A buoy rights itself better with weight at the bottom of its instrument pod. Datum: the pod's axis and floor.

- At least 6 kg, as low as possible.
- Pod: 250 inside, but entered from above through a ring of 247 bore; the floor is nearly 400 down.
- Four M6 weld studs, 30 high, stand on the floor at (±30, ±92). Hexagon posts, 10 across flats, are screwed onto them over the ballast and need at least 8 of thread.
- Batteries stand on it in a flat-bottomed cradle, so its top is level and clear.
- One person sets it in and takes it out by hand.
- Dry, sealed space; some condensation.
- 25 a year.

The lowest shape is a disc that fills the floor. At 244 across it passes the 247 ring with 1.5 all round.

The studs limit the height: 20 thick leaves 10 of thread for the posts. In steel that disc weighs 7.3 kg, over the 6 asked. The space is dry, so mild steel S235 will do, with 12 µm of zinc against condensation. It is laser-cut from plate, and its six holes are drilled in a jig.

Four holes of 6.6 pass the studs, and the posts clamp the disc down, so it needs no fixings of its own and can't drop if the pod turns over. They don't pass the weld collar at each stud's foot, about 7.5 across and 1 high: with plain holes the disc would stand on the collars, 1 off the floor. So each has a 90 degree countersink from below, 11 across and still 9 at the collar's top. The disc goes in with the countersinks down: turned over, it would stand on the collars, and the posts would bear on their corners alone.

A heavy disc at the bottom of a deep tube gives no edge to grip. Finger holes wouldn't help: the disc lies flat on the floor, so no fingertip gets under it to lift it out, and one hooked under it on the way in is crushed.

So the disc has two M8 threads, right through, 50 to each side of the middle. A cord through two eye bolts then lowers and lifts the disc level, with the hands above it. The eye bolts come out before the cradle goes in.

The model, in OpenSCAD:

```openscad
// Ballast. The posts screw it down on the floor's studs.

$fn = 360;
eps = 0.01;

M6_HOLE = 6.6;
COLLAR_SINK = 11;  // countersink from below, which clears the stud's weld collar
// 7 kg on the pod's floor, with a thread for an eye bolt on each side
BALLAST_D = 244;
BALLAST_T = 20;
BALLAST_GRIP = 50;
EYE_DRILL = 6.8;  // tapped M8, right through
POST_X = 30;
POST_Y = 92;
POSTS = [for (sx = [-1, 1], sy = [-1, 1]) [sx * POST_X, sy * POST_Y]];

module through_hole(d) {
    translate([0, 0, -eps])
        cylinder(d = d, h = BALLAST_T + 2 * eps);
}

module post_hole() {
    through_hole(M6_HOLE);
    // 90 degree countersink
    translate([0, 0, -eps])
        cylinder(r1 = COLLAR_SINK / 2 + eps, r2 = 0, h = COLLAR_SINK / 2 + eps);
}

module ballast() {
    difference() {
        cylinder(d = BALLAST_D, h = BALLAST_T);
        for (sx = [-1, 1])
            translate([sx * BALLAST_GRIP, 0, 0])
                through_hole(EYE_DRILL);
        for (at = POSTS)
            translate(at)
                post_hole();
    }
}

ballast();
```
